- Squeezes a copper wire of 2.5 to 35 mm² against the tail of a fixed contact. 360,000 a year.
- Datum: the screw's axis and the tail's wire face, which looks to the back.
- The tail is 9.2 mm wide and 3.2 mm thick, and ends 2 mm outward of the axis.
- An M5 × 0.8 screw stands on the tail and turns without travelling. Its head begins 16.5 mm in front of the wire face. Turning it must draw this part forward.
- The wire enters from outside, behind the tail. The opening must be 8.4 mm deep when slack and close to 0.6 mm.
- Pocket: 14 mm wide, reaching 4.1 mm inward of the axis. Outward it reaches 2.3 mm behind the wire face and 4.3 mm in front of it.
- For finger safety, live metal behind the wire face may reach only 2 mm outward.
- Tightened to 2 Nm, about 2 / (0.2 × 0.005) = 2000 N, and retightened yearly indoors.

A clamp that closes round both wire and tail keeps the 2000 N within itself, so none of it loads the plastic pocket. At 360,000 a year I fold it from 2 mm steel strip in a progressive die.

The inside is 9.6 mm wide, 0.2 mm clear of the tail at each side, and takes a stranded 35 mm² wire. The ends lap over each other and are tapped together. One layer would give 2.5 threads; two give five, and the screw through both keeps the box from opening.

The cage is 8 mm long at the thread. Floor and lower sides are cut back to 6 mm, so they end level with the tail, 2 mm outward of the axis.

In pull, one side is weakest at the die's 2 mm pilot hole: 2000 / 2 / (2 × 4) = 125 MPa. A thin wire presses on the middle of the floor, which then bends at about 2000 × 9.6 / 8 / 4 = 600 MPa, more than this soft steel bears, so the cage needs case hardening. Zinc plating keeps off rust. Wire pull-out is to be tested.

The model, in OpenSCAD:

```openscad
// Clamp cage. x runs across, y outward and z to the front.
// The origin is on the screw's axis, at the inside of the floor: 8.4 mm behind the tail's wire face when slack.

$fn = 96;

MOUTH_H = 8.4;
LIVE_Y = 30.7;  // in the wire mouths live metal ends here, out of a test finger's reach; counts from the switch's middle, as SCREW_Y does
CAGE_T = 2;
CAGE_R = 1;
CAGE_L = 8;
CAGE_W = 9.6;
CAGE_H = 12.1;
LAP_L = 8.4;
LAP_GAP = 0.15;
PILOT_D = 2;
PILOT_Y = -1;
RELIEF_H = MOUTH_H + 0.6;
SCREW_Y = 28.7;
SCREW_D = 5;
eps = 0.01;

function arc(x, y, r, a0, a1, n = $fn / 4) =
    [for (i = [0 : n]) let (a = a0 + (a1 - a0) * i / n) [x + r * cos(a), y + r * sin(a)]];

// One face of the bent strip, t out from its inside.
function bend(high, t) = concat(
    [[-eps, -t]],
    arc(CAGE_W / 2 - CAGE_R, CAGE_R, CAGE_R + t, -90, 0),
    arc(CAGE_W / 2 - CAGE_R, high - CAGE_R, CAGE_R + t, 0, 90),
    [[-LAP_L / 2, high + t]]
);

// Half of the cage's strip, from the middle of the floor up and over the top.
module strip(high) {
    inner = bend(high, 0);
    outer = bend(high, CAGE_T);
    polygon(concat(outer, [for (i = [len(inner) - 1 : -1 : 0]) inner[i]]));
}

difference() {
    rotate([90, 0, 0])
        linear_extrude(CAGE_L, center = true) {
            strip(CAGE_H + CAGE_T + LAP_GAP);
            mirror([1, 0]) strip(CAGE_H);
        }

    // screw hole
    translate([0, 0, CAGE_H / 2])
        cylinder(d = SCREW_D, h = 1.5 * CAGE_H);

    // cut back behind the wire mouth
    translate([-CAGE_W, LIVE_Y - SCREW_Y, -CAGE_T - eps])
        cube([2 * CAGE_W, CAGE_L - (LIVE_Y - SCREW_Y), RELIEF_H + CAGE_T + eps]);

    // pilot hole of the die
    translate([CAGE_W / 2, PILOT_Y, CAGE_H / 2])
        rotate([0, 90, 0])
            cylinder(d = PILOT_D, h = CAGE_W, center = true);
}
```
